This is the door's half of the lower hinge on a small steel cabinet. It also stops the door at 110°. We make 10 cabinets a year.

Datum: the hinge pin's axis, with the door shut; x to the right, away from the door, y toward the cabinet's back. The pin is 5 mm.
- The door is a tray of 1.2 mm sheet. Its free edge is at x = −191. Its corners are notched by 3.5 mm, so its underside spans x from −187.5 to −8.5, and y from −26.5 to −5.5; the bend at its face takes up the first 2.4 mm. The part is welded flat under it.
- The cabinet's half of the hinge lies directly below. A 5 mm stop pin stands up from it at x = −2, y = 16, and reaches 4 mm high.
- The space between the cabinet's half and the door is 4 mm.
- The cabinet itself stands at the height of this space, behind y = −3.5 and left of x = −5. The part must clear it as the door turns.

Someone may lean on the open door's free edge with 50 N, 191 mm from the pin. The thin sheet must not bend.

The gap fixes the thickness at 4 mm, and everything the part does lies in one plane, so it is a flat laser-cut plate of S235. That welds well to the door. The pin's hole is drilled to 5.2 mm.

One arm lies under the door from x = −70 to −8.5, between the bend and the rear edge. This long foot spreads the load and pulls on the door's sheet edgewise.

The other feature is a nose. After 110° of turn its flank stands at x = 0.5, exactly against the stop pin, 16 mm from the axis. There the lean gives 50 × 191 / 16 = 597 N. At the nose's root, 6 mm further in, it is about 16 mm wide: 597 × 6 / (4 × 16.4² / 6) = 20 MPa. With the door shut, the nose points out to the right, about 17 mm from the pin. A square outer corner would stick out 23 mm past the cabinet's side, where it could cut a hand. That corner is therefore rounded to 2 mm, and the nose ends 22 mm past the side; the flank stays straight to 17 mm from the axis, and still meets the stop pin at 16.

CAD program (FreeCAD, mm):

```python
"""Door pivot."""

import math
import FreeCAD as App
import Part
from FreeCAD import Vector

SHEET, BEND_R = 1.2, 1.2
DOOR_D = 21
DOOR_GAP = 2
HINGE_T = 4
HINGE_EYE = 4.6
HINGE_OUT = 5
HINGE_BACK = 3.5
HINGE_NOSE = 19
HINGE_BORE = 5.2
DOOR_OPEN = 110
PIVOT_REACH = 70  # the lower hinge lies flat under floor and door, so that its stop loads both sheets edgewise
STOP_PIN_AT = (-2, 16)
STOP_PIN_D = 5


def turned(point, angle):
    c, s = math.cos(math.radians(angle)), math.sin(math.radians(angle))
    return (point[0] * c - point[1] * s, point[0] * s + point[1] * c)


def door_pivot_outline():
    """Its nose stops the open door against a pin in the cabinet's half of the hinge, so the blow stays in the two plates."""
    flank = STOP_PIN_AT[0] + STOP_PIN_D / 2
    back = -HINGE_BACK - DOOR_GAP
    front = back - DOOR_D + BEND_R + SHEET
    nose = [turned(p, -DOOR_OPEN) for p in ((-HINGE_EYE, 0), (-HINGE_EYE, 3), (flank, 10), (flank, HINGE_NOSE), (flank + 6, HINGE_NOSE))]
    corners = nose + [(-HINGE_OUT, front), (-PIVOT_REACH, front), (-PIVOT_REACH, back), (-HINGE_EYE, back), (-HINGE_EYE, 0)]
    points = [Vector(x, y, 0) for x, y in corners]
    eye_top = Vector(*turned((-HINGE_EYE, 0), -DOOR_OPEN / 2), 0)
    eye = Part.Arc(points[-1], eye_top, points[0]).toShape()
    return Part.Face(Part.Wire(Part.makePolygon(points).Edges + [eye]))


def upright_edges(shape):
    return [e for e in shape.Edges if e.BoundBox.ZLength > HINGE_T / 2]


outline = door_pivot_outline()

lug = outline.extrude(Vector(0, 0, HINGE_T))
lug = lug.makeFillet(3, [e for e in upright_edges(lug) if e.CenterOfMass.x < -PIVOT_REACH + 0.01])
nose_corner = max(upright_edges(lug), key=lambda e: e.CenterOfMass.x)
lug = lug.makeFillet(2, [nose_corner])  # the nose's outer corner, within a hand's reach; the flank stays straight past the stop pin
lug = lug.cut(Part.makeCylinder(HINGE_BORE / 2, HINGE_T + 2, Vector(0, 0, -1)))

result = lug
Part.show(result)
```
